- Holds a sensor terminal box beside the lower end of a robot's vertical arm.
- Datum: middle of the arm's lower end. The arm is 30 mm thick in x and 64 mm wide in y.
- The arm's narrow side, at y = 32, has two M5 threads at x ±6, z 33.
- The box is 28 x 36 x 55 mm and weighs 60 g. It hangs from its back at y = 32 toward the arm's middle, centred at x −56, z 33, with M4 inserts at x −65 and −47.
- Hoses leave the arm's face at x −15, between z 22 and 84, and must pass behind the box.
- Accelerations: allow 50 m/s² vertically.
- Oil mist. 600 a year.

Both fixing faces lie in one plane, y = 32, so no bend is needed. A flat strip of 4 mm DC01 does the job, laser-cut and zinc-plated against the oil mist.

It runs from the arm's far edge at x 15 to the box's outer edge at x −70, 85 mm in all. The box then stands 27 mm off the arm's face, and the hoses come out through that gap.

The load is small. The box brings 0.06 × (50 + 9.8) = 3.6 N, acting 56 mm from the arm's middle, and the strip's own 93 g bring 5.6 N at 28 mm: 0.36 N m in all. The strip is 36 mm high and takes this on edge, so the box does not nod when the arm stops.

Two 5.5 mm holes meet the arm's threads and two 4.5 mm holes the box's inserts, all on the strip's middle line. It can be turned over without harm. The corners have a 3 mm radius because cables run past them.

The model, in CadQuery:

```python
"""Terminal bracket."""

import cadquery as cq

BOTH = (-1, 1)
M = {4: 4.5, 5: 5.5}  # clearance hole diameters
STAGE_T = 30
STAGE_W = 64
STAGE_CLAMP_SCREWS = (-6, 6)
TERMINAL_AT, TERMINAL_SIZE, STRIP_T, STRIP_H = (-56, 33), (28, 36, 55), 4, 36


def terminal_screws():
    return [(TERMINAL_AT[0] + 9 * s, TERMINAL_AT[1]) for s in BOTH]


edge = STAGE_W / 2
left, right = TERMINAL_AT[0] - TERMINAL_SIZE[0] / 2, STAGE_T / 2
face = cq.Workplane("XZ", origin=(0, edge, 0))

strip = (
    face.moveTo((left + right) / 2, TERMINAL_AT[1])
    .rect(right - left, STRIP_H)
    .extrude(-STRIP_T)
    .edges("|Y")
    .fillet(3)
    .copyWorkplane(face)
    .pushPoints([(x, TERMINAL_AT[1]) for x in STAGE_CLAMP_SCREWS])
    .circle(M[5] / 2)
    .cutBlind(-STRIP_T)
    .copyWorkplane(face)
    .pushPoints(terminal_screws())
    .circle(M[4] / 2)
    .cutBlind(-STRIP_T)
)

result = strip
```
